On each side of the robot the rear lid's hanging rim is screwed to something fixed on the steel shelf below. Please design that piece.

Datum: the shelf's top is z = 0, the rim's inner face is y = 0, and inward is positive. The rim has two level slots for M4 screws, one above the other, at z 19 and z 43. The lid is lowered from above, so whatever faces the rim must stay 0.8 mm clear of it.

A sponge seal lies under the rim, 4.2 mm high when squeezed, with its inner edge at y 6.6. It must not be touched. The lid's roof is at z 54, and there is free shelf inward to y 60. The seal pushes the lid up with an estimated 120 N at each piece. Conditions are damp. The order is for 400 a year.

The piece must stand inside the seal yet reach over it to the rim. A plain angle does the standing: 24 mm wide, with an upright 51 mm high and a 22 mm foot turned inward for welding. Its outer face is at y 7.3, 0.7 mm clear of the seal.

Pressed-in M4 standoffs, 8 mm long and flush at the back, do the reaching. They end 0.8 mm short of the rim and need only two 7.1 mm holes, at z 19 and 43. They also give full threads, which thin sheet can't.

The seal's 120 N acts about 7.2 mm out from the sheet, so the heel bends with 0.87 N m. A 24 mm width of 1.52 mm DC01 has 9.2 mm³ of section modulus, giving 94 MPa, or at most 134 MPa across the lower hole, still below yield.

It is laser cut and folded once. It has no left or right hand, since the holes lie on its middle line.

CAD program (CadQuery, mm):

```python
"""Lid bracket."""

import cadquery as cq

RIVET_HEAD = 1
SKIN = 1.52
STANDOFF_D = 7.1
FRAME_TOP = 492.5
SHELF_Z = FRAME_TOP + RIVET_HEAD + SKIN
SEAM_X = 138
LID_SCREWS = [(SEAM_X - 14, 514), (SEAM_X + 14, 514), (410, 514), (410, 538)]

LID_BRACKETS, LID_BRACKET_END, LID_BRACKET_H = [LID_SCREWS[:2], LID_SCREWS[2:]], 12, 51


def lid_bracket(screws):
    """An angle on the shelf inside the seal, with holes for the standoffs that reach over it to the lid's rim; x is centred on its screws.
    Here y = 0 is the upright's outer face, 7.3 inside the rim, and y runs outward, so the foot points to -y; z = 0 is the shelf's top."""
    middle, height = sum(x for x, _ in screws) / 2, LID_BRACKET_H
    half = max(x for x, _ in screws) - middle + LID_BRACKET_END
    angle = (
        cq.Workplane("YZ")
        .moveTo(0, height)
        .lineTo(0, 2 * SKIN)
        .tangentArcPoint((-2 * SKIN, 0), relative=False)
        .lineTo(-22, 0)
        .lineTo(-22, SKIN)
        .lineTo(-2 * SKIN, SKIN)
        .tangentArcPoint((-SKIN, 2 * SKIN), relative=False)
        .lineTo(-SKIN, height)
        .close()
        .extrude(half, both=True)
    )
    return (
        angle.copyWorkplane(cq.Workplane("XZ"))
        .pushPoints([(x - middle, z - SHELF_Z) for x, z in screws])
        .circle(STANDOFF_D / 2)
        .cutBlind(SKIN)
    )


result = lid_bracket(LID_BRACKETS[1])
```
